Cross-beam over a stone conveyor. It holds a sensor that looks down for the edge of each strip.

Heights are from the belt's top, distances across from the belt's centre line:
- Two posts carry it. They are tubes 80 mm along the belt by 40 mm across, centred 478 mm to either side, with their tops at 235 mm.
- The sensor's bracket is welded to the beam's saw-side face, 290 mm towards the front, its underside 10 mm above the post tops.
- A junction box sits on the opposite face, 455 mm towards the front, at the beam's mid-height. It has two M5 screws 128 mm apart vertically and a 25 mm cable entry between them.
- The cable arrives at the rear end and must be protected from spray and stone.
- A 3 mm plate is welded over each end of the beam. The rear one has a 50 mm hole with a rubber grommet, where the cable goes in.

Loads are its own weight and a 1 kN knock. Twelve a year.

A closed tube does two jobs here: it spans the belt and shields the cable. I saw it from 80 × 160 × 4 mm S235 tube, 996 mm long, so that its ends are flush with the posts' outer faces. Its 80 mm width matches the posts, which gives straight weld lines.

The junction box sets the height. Its screws are 128 mm apart, and a 160 mm tube has 144 mm of flat between its rounded corners. A 120 mm tube could not take them.

The box side gets a 25 mm cable hole through that wall only, with an M5 thread above and below. The 4 mm wall gives five turns of thread, enough for a light box. The sensor's bracket is welded on, so it needs no holes.

The model, in CadQuery:

```python
"""Portal beam.

It is drawn along Z, from the middle of its rear end to the front; Y points up and X away from the saw.
The places below are the machine's: heights are from the floor, with the belt's top at 805, and Y is 0 on the belt's centre line.
"""

import cadquery as cq

THIN = 8
HALF_W = 450
PORTAL_POST, PORTAL_BEAM = (80, 40, 4), (80, 160, 4)
PORTAL_HALF = HALF_W + THIN + PORTAL_POST[1]
PORTAL_BOX, PORTAL_BOX_Y = (75, 110, 45), -455


def tube(w, h, wall, length):
    outer = cq.Workplane("XY").rect(w, h).extrude(length).edges("|Z").fillet(2 * wall)
    inner = cq.Workplane("XY").rect(w - 2 * wall, h - 2 * wall).extrude(length).edges("|Z").fillet(wall)
    return outer.cut(inner)


def drill(body, points, d, depth=45):
    """Holes under a pattern of screw heads, in the side of the beam that carries the box."""
    side = cq.Workplane("YZ", origin=(PORTAL_BEAM[0] / 2, 0, PORTAL_HALF - PORTAL_BOX_Y))
    return body.cut(side.pushPoints(points).circle(d / 2).extrude(-depth))


lug_screws = [(s * (PORTAL_BOX[1] / 2 + 9), 0) for s in (-1, 1)]

beam = tube(*PORTAL_BEAM, 2 * PORTAL_HALF)
beam = drill(beam, [(0, 0)], 25)
beam = drill(beam, lug_screws, 5)

result = beam
```
